A robot charges at 29.4 V and 5 A through two metal contacts that look out of its 1.5 mm steel skin. This part holds and insulates them from behind. Each contact is a round-ended bar 70 x 14 x 10 mm, lying level, with two M3 threads in its back 44 mm apart. The two sit one above the other, 19 mm between centres, and must stand 2.5 mm proud of the skin's outside. Each looks out through a round-ended opening of 72 x 16 mm in the skin, which leaves 1 mm all round. Two M3 studs point inward from the skin, 88 mm apart on the middle line, and reach 16.5 mm past its inner face. When the robot backs onto its dock it can press on the contacts with up to 160 N. Disinfectant mist gets everywhere. Yearly need: 200.

Acetal insulates, takes up little water and mills cleanly, and 200 pieces a year don't pay for a mould. The block is 100 x 46 x 12 mm and bears flat on the inside of the skin.

Each contact lies in a pocket 6 mm deep: 10 less 2.5 proud less 1.5 of skin. With 0.3 mm of play in length and width it drops in without shaking. A wall of 4.7 mm parts the two poles. M3 screws come from behind through the remaining 6 mm.

Docking pushes the block away from the skin, so the two stud nuts take 80 N each with the load in the middle. The bending there is at most 80 N × 44 mm = 3.5 N m. On the 6 mm floor alone, 46 wide, that is 13 MPa, far below acetal's strength. Pockets and holes are all cut from the front in one set-up; the second only faces the back.

The part in FreeCAD (millimetres):

```python
"""Contact block. Its front lies at z = 0, on the skin's inside; z points out of the robot, and y points up."""

import FreeCAD as App
import Part
from FreeCAD import Vector

THIN = 1.5
CLEAR = {3: 3.4, 4: 4.5, 5: 5.5, 6: 6.6}  # clearance holes
CONTACT_L, CONTACT_W, CONTACT_T, CONTACT_PROUD = 70, 14, 10, 2.5
CONTACT_PITCH = 19
CONTACT_SCREWS = 44
BLOCK, BLOCK_R, BLOCK_STUDS, CONTACT_PLAY = (100, 46, 12), 4, 88, 0.3
POCKET = CONTACT_T - CONTACT_PROUD - THIN
BOTH = (-1, 1)


def grid(length, width, z=0.0):
    return [Vector(a * length / 2, b * width / 2, z) for a in BOTH for b in BOTH]


def pair(length, z=0.0):
    return [Vector(a * length / 2, 0, z) for a in BOTH]


def bore(places, d, depth, start=0.0):
    """Round holes down the z of each place, from start to depth."""
    down = Vector(0, 0, -1)
    return [Part.makeCylinder(d / 2, depth - start, place + down * start, down) for place in places]


def slot(length, width, depth, y):
    """A round-ended pocket along x, from z = 0 down to depth."""
    r = width / 2
    x = length / 2 - r
    wire = Part.Wire([
        Part.LineSegment(Vector(-x, y - r, 0), Vector(x, y - r, 0)).toShape(),
        Part.Arc(Vector(x, y - r, 0), Vector(x + r, y, 0), Vector(x, y + r, 0)).toShape(),
        Part.LineSegment(Vector(x, y + r, 0), Vector(-x, y + r, 0)).toShape(),
        Part.Arc(Vector(-x, y + r, 0), Vector(-x - r, y, 0), Vector(-x, y - r, 0)).toShape(),
    ])
    return Part.Face(wire).extrude(Vector(0, 0, -depth))


block = Part.makeBox(BLOCK[0], BLOCK[1], BLOCK[2], Vector(-BLOCK[0] / 2, -BLOCK[1] / 2, -BLOCK[2]))
corners = [e for e in block.Edges if e.BoundBox.ZLength > BLOCK[2] / 2]
block = block.makeFillet(BLOCK_R, corners)
pockets = [
    slot(CONTACT_L + CONTACT_PLAY, CONTACT_W + CONTACT_PLAY, POCKET, b * CONTACT_PITCH / 2)
    for b in BOTH
]
block = block.cut(pockets)
block = block.cut(bore(grid(CONTACT_SCREWS, CONTACT_PITCH) + pair(BLOCK_STUDS), CLEAR[3], BLOCK[2]))

result = block
Part.show(result)
```
